- Holds an ultrasonic carpet sensor in the underside of a cleaning robot, and keeps the vibration of the chassis away from it.
- Sensor: a cylinder 12 mm across and 10.4 mm long, with its lead and a 7 × 2.8 mm plug at the back.
- Socket in the chassis, measured from its open lower face: 14.1 mm wide at the mouth, 13.9 mm at the end, 8.8 mm deep. A hole of 8 mm leads on through its end.
- The sensor's face must stand 2.6 mm below the socket's mouth.
- The robot's bottom cover is fitted afterwards. It begins 0.5 mm below the socket's mouth, and the sensor's end stands in its hole of 12.4 mm.
- It goes in by hand from below, without glue, and must not drop out on thresholds.
- Dry to damp floors, dust. One per robot, 150,000 robots a year.

The sensor must be held firmly, yet touch no hard plastic. A sleeve of natural rubber, pressed in a simple mould, does both.

Between sensor and socket there is a gap of about 1.05 mm. I make the wall 1.3 mm at the mouth, with a bore of 11.7 mm and an outside of 14.3 mm. Three ribs round the outside are squeezed by about 0.25 mm, and friction holds sensor and sleeve. The outside narrows to 14.1 mm at the far end, in step with the socket, so the squeeze is the same at each rib.

A smooth wall would be too full for its gap. Rubber changes its shape but keeps its volume: over the sensor's 7.8 mm such a wall has about 400 mm³, and the gap holds only about 320 mm³. The other 80 mm³ would swell out of the mouth as a collar almost 2 mm high, where the cover leaves 0.5 mm, or bunch up under the sensor and keep it off its stop. So the outside has three grooves over this length, 1.6 mm wide and 0.5 mm deep, one behind each rib of 1 mm. The ribs push aside about 30 mm³, and the grooves have room for about 55 mm³. Even if the rib at the mouth swelled only outward, its collar would be less than 0.3 mm high. Rubber slips out of a mould with such shallow grooves.

For the height, the sleeve has a floor 1 mm thick at its inner end. The sensor stops against it 7.8 mm deep, which leaves 2.6 mm of its 10.4 mm outside. The floor also keeps the sensor's back off the chassis. Its 8 mm hole lets the plug through.

In one place the sensor can still touch hard plastic. The cover's hole leaves only 0.2 mm all round it, and the play of the cover's screws can use that up. The hole must become 13 mm wide: that leaves 0.5 mm, and the cover still reaches under the sleeve's edge. The model below shows only the sleeve, so it lacks this change to the cover.

The part in CadQuery (millimetres):

```python
"""Sensor sleeve."""

import cadquery as cq

PLUG_HOLE = 8
CARPET_D = 12
FLOOR = 22
BAY_FOOT = 13.2
RIBS, RIB_W, GROOVE_W, GROOVE_DEPTH = 3, 1, 1.6, 0.5  # the squeezed ribs swell into the grooves behind them

r = CARPET_D / 2
p = (
    cq.Workplane("XZ")
    .polyline([
        (r - 0.15, 0),
        (r + 1.15, 0),
        (r + 1.06, FLOOR - BAY_FOOT),
        (PLUG_HOLE / 2, FLOOR - BAY_FOOT),
        (PLUG_HOLE / 2, FLOOR - BAY_FOOT - 1),
        (r - 0.15, FLOOR - BAY_FOOT - 1),
    ])
    .close()
    .revolve(360, (0, 0), (0, 1))
)
for k in range(RIBS):  # the grooves' floors lean with the outside
    z0 = k * (RIB_W + GROOVE_W) + RIB_W
    z1 = z0 + GROOVE_W
    groove = (
        cq.Workplane("XZ")
        .polyline([
            (r + 1.15 - GROOVE_DEPTH - 0.01 * z0, z0),
            (r + 1.15 - GROOVE_DEPTH - 0.01 * z1, z1),
            (r + 2, z1),
            (r + 2, z0),
        ])
        .close()
        .revolve(360, (0, 0), (0, 1))
    )
    p = p.cut(groove)

result = p
```
